A mixer's clamp lid slides up and down on two upright posts, 350 mm apart. Raised, it leaves one post and swings aside on the other.

Heights are from the floor of the post's seat in the base, a recess 25.1 mm in diameter and 2 mm deep:

- An M12 bolt comes up through the seat and reaches 20 mm.
- The lid's plastic sleeves have 25.4 mm bores. Clamped, they reach up to 296 mm. An M8 stud in each presses on the post's side.
- A grooved extension, 25 mm in diameter, with an M12 stud 18 mm long, goes on top of either post, so that the lid can swing left or right. Extension and raised lid stand 60 mm above the post.
- A shelf hangs at 425 mm.

Worst load: a hand leaning on the swung-out lid with 100 N, 175 mm from the post, plus the lid's 14 N. Wiped with 70% ethanol. Two a machine, 4,000 a year.

Sleeves slide on this bar and ethanol runs down it, so it is stainless steel 303, turned and polished. At 25 mm diameter it fits its seat with 0.1 mm of play and the sleeves with 0.4 mm.

It is 317 mm long. That is 21 mm more than the clamped sleeves need, and with the raised lid it comes to 377 mm, well under the shelf. A longer post would also have to be cleared by a higher lift.

Both ends have the same M12 thread, 24 mm deep, which takes the 20 mm of bolt and the 18 mm stud. So the post has no wrong way up, and both posts take the extension. The drill goes 5 mm deeper to give the tap room.

The leaning hand and the lid bend the post with 114 N × 175 mm = 20 N m. At the threaded end, a 25 mm bar with a 12 mm hole, that is 20,000 / 1,450 = 14 N/mm². The outer edges are chamfered 0.5 mm, which helps the sleeve back on.

CAD program (FreeCAD, mm):

```python
"""Post."""

import FreeCAD as App
import Part
from FreeCAD import Vector

POST_D = 25
POST_L = 317
POST_THREAD = 12
POST_TAP = 24
TAP_DRILL = {4: 3.3, 5: 4.2, 8: 6.8, 12: 10.2}
EDGE, TAP_RUN_OUT = 0.5, 5  # chamfer of turned pieces and plates; drilled depth under a blind thread
d = POST_D
length = POST_L
taps = 2 * [(POST_THREAD, POST_TAP)]

bar = Part.makeCylinder(d / 2, length)
bar = bar.makeChamfer(EDGE, [e for e in bar.Edges if isinstance(e.Curve, Part.Circle)])

ends = ((Vector(0, 0, 0), Vector(0, 0, 1)), (Vector(0, 0, length), Vector(0, 0, -1)))
for (end, inward), (screw, deep) in zip(ends, taps):
    bar = bar.cut(Part.makeCylinder(screw / 2, deep, end, inward))
    bar = bar.cut(Part.makeCone(screw / 2 + EDGE, screw / 2, EDGE, end, inward))
    bar = bar.cut(Part.makeCylinder(TAP_DRILL[screw] / 2, deep + TAP_RUN_OUT, end, inward))

result = bar
Part.show(result)
```
